The root link of a robot thumb needs a soft grip surface that also covers the next joint, front and back. Grasped objects press on it with about 15 N, in dry rooms.

Measure from the root pin: x along it, y to the back, z to the tip. The link is a straight bar, 15.4 mm wide, from y −7 to y 8.7. The cover goes on from the tip end before the next link is fitted.

The next joint's pin is at z 35. That link's ears begin at z 27.7, are 16 mm wide and reach y 8.7 at the back. The gap between them is 10.3 mm wide and ends 9.5 mm beyond the pin, and the link bends 85° toward the palm. On the palm side a cord's thimble sweeps round the pin at radius 7.6. At the root, a turntable of radius 8 lies just behind the link. Next to it stands a fixed stop, over which the link's back swings; its top is at y 10.6.

Stay within 20 mm of width, the room that the palm leaves when the thumb swings across. We need 200 a year.

A closed sleeve holds on all four sides of the bar, so it can't peel at an edge as a bonded strip would. It is moulded in NBR round a core. The bore is the bar's own 15.4 × 15.7 mm section, straight as far as the tongues, where it only widens, so the core draws out at the tip end and the sleeve slides on over its adhesive.

The rubber is thickest on the palm side, 3.4 mm at z 20, because objects press there. The flanks are up to 1.7 mm thick, and the sleeve is 18.8 mm wide.

The flanks end at z 26.8, 0.9 mm before the next link's ears. Two tongues run on to z 35.5 and cover the joint. The front one is 8 mm wide and starts at y −7.9, which clears the thimble by 0.3 mm. When the joint bends, it passes between the ears with over 1 mm to spare on each side. In the last 3° the end of their gap presses it in by up to 0.3 mm, and the rubber gives way. The rear one starts at y 9.0, 0.3 mm off the next link's back.

At the root, the back begins only at z 8.5, half a millimetre outside the turntable. It is 1.7 mm thick and reaches y 10.4, which clears the stop by 0.2 mm.

CAD program (CadQuery, mm):

```python
"""Thumb sleeve."""

import math
import cadquery as cq

GAP = 0.3  # between the round end of a link and its neighbour
BACK_WALL = 1.4
JOINT_R = 7
JOINT_BACK = JOINT_R + GAP + BACK_WALL
CURL_ANCHOR = (-4.7, 2.9)
LINK_LENGTH, LINK_WIDTH, LINK_NECK = 35, 15.4, 7
THUMB_SLEEVE = [(6.5, 9, -8.6), (12, 9.3, -9.6), (20, 9.4, -10.4), (27, 9.3, -10.5), (32, 8.8, -9.9), (35.5, 8, -9)]
SLEEVE_FLANKS, SLEEVE_BACK, SLEEVE_TONGUE = 26.8, 10.4, 8  # its flanks end there, and two tongues run on over the joint
THIMBLE_D = 4.1
TABLE_D = 16


def polar(r, degrees):
    return r * math.cos(math.radians(degrees)), r * math.sin(math.radians(degrees))


def block(x0, x1, y0, y1, z0, z1):
    """A box from corner to corner."""
    return cq.Workplane("XY").box(x1 - x0, y1 - y0, z1 - z0, centered=False).translate((x0, y0, z0))


def running(steps):
    """The running total of the steps, from 0."""
    totals = [0]
    for step in steps:
        totals.append(totals[-1] + step)
    return totals


def interval(totals, s):
    """The index of the step in which s lies."""
    return min(sum(total <= s for total in totals), len(totals) - 1) - 1


def blend(rows, count):
    """Rows at even steps, on curves that pass through the given ones and never overshoot them."""
    steps = [math.hypot(b[0] - a[0], max(abs(v - u) for u, v in zip(a[1:], b[1:]))) for a, b in zip(rows, rows[1:])]
    rates = [[(v - u) / h for u, v in zip(a, b)] for a, b, h in zip(rows, rows[1:], steps)]
    slopes = [rates[0], *([2 * p * q / (p + q) if p * q > 0 else 0 for p, q in zip(a, b)] for a, b in zip(rates, rates[1:])), rates[-1]]
    starts, out = running(steps), []
    for i in range(count):
        s = i * starts[-1] / (count - 1)
        k = interval(starts, s)
        t, h = (s - starts[k]) / steps[k], steps[k]
        out.append([(1 + 2 * t) * (1 - t) ** 2 * a + t * (1 - t) ** 2 * h * p + t * t * (3 - 2 * t) * b + t * t * (t - 1) * h * q
                    for a, b, p, q in zip(rows[k], rows[k + 1], slopes[k], slopes[k + 1])])
    return out


def arch(z, x0, x1, y0, rise, fullness, spans=12):
    """A full, rounded arch from x0 to x1 that stands on y0 and rises by rise."""
    fine = []
    for k in range(301):
        c, s = polar(1, k * 0.6)
        x = (x0 + x1) / 2 - (x1 - x0) / 2 * math.copysign(abs(c) ** (2 / fullness), c)
        fine.append(cq.Vector(x, y0 + rise * (abs(s) ** (2 / fullness) if 0 < k < 300 else 0), z))
    run = running((b - a).Length for a, b in zip(fine, fine[1:]))
    points = [fine[0]]
    for k in range(1, spans):
        s = run[-1] * k / spans
        i = interval(run, s)
        points.append(fine[i] + (fine[i + 1] - fine[i]) * ((s - run[i]) / (run[i + 1] - run[i])))
    points.append(fine[-1])
    way = cq.Vector(0, math.copysign(run[-1] / spans, rise), 0)
    return cq.Edge.makeSpline(points, tangents=[way, way * -1], parameters=list(range(spans + 1)), scale=False)


def barrel(rows, widest, fullness, back):
    """A rubber body through rows. It is widest at y = widest, and back gives (y, fullness) of its rear."""
    wires = []
    for z, half, face in blend(rows, 16):
        palm = arch(z, -half, half, widest, face - widest, fullness)
        rear = arch(z, -half, half, widest, back[0] - widest, back[1])
        wires.append(cq.Wire.assembleEdges([palm, rear]))
    return cq.Workplane(obj=cq.Solid.makeLoft(wires))


PAD_WIDEST = 1


def sleeve_bore():
    return block(-LINK_WIDTH / 2, LINK_WIDTH / 2, -LINK_NECK, JOINT_BACK, -LINK_LENGTH, 2 * LINK_LENGTH)


def sleeve_windows():
    """The flanks stop short of the next link's ears, the front tongue clears the cord's thimble, and the back stops short of the turntable."""
    far = 2 * JOINT_BACK
    top = 2 * LINK_LENGTH
    front = -math.hypot(*CURL_ANCHOR) - THIMBLE_D / 2 - GAP
    tongue = SLEEVE_TONGUE / 2
    return (
        block(-far, far, front, JOINT_BACK + GAP, SLEEVE_FLANKS, top)
        .edges("|X")
        .fillet(1)
        .union(block(tongue, tongue + far, -far, 0, SLEEVE_FLANKS, top))
        .union(block(-tongue - far, -tongue, -far, 0, SLEEVE_FLANKS, top))
        .union(block(-far, far, JOINT_BACK - GAP, far, 0, TABLE_D / 2 + 0.5))
    )


result = (
    barrel(THUMB_SLEEVE, PAD_WIDEST, 5, (SLEEVE_BACK, 8))
    .cut(sleeve_bore())
    .cut(sleeve_windows())
)
```
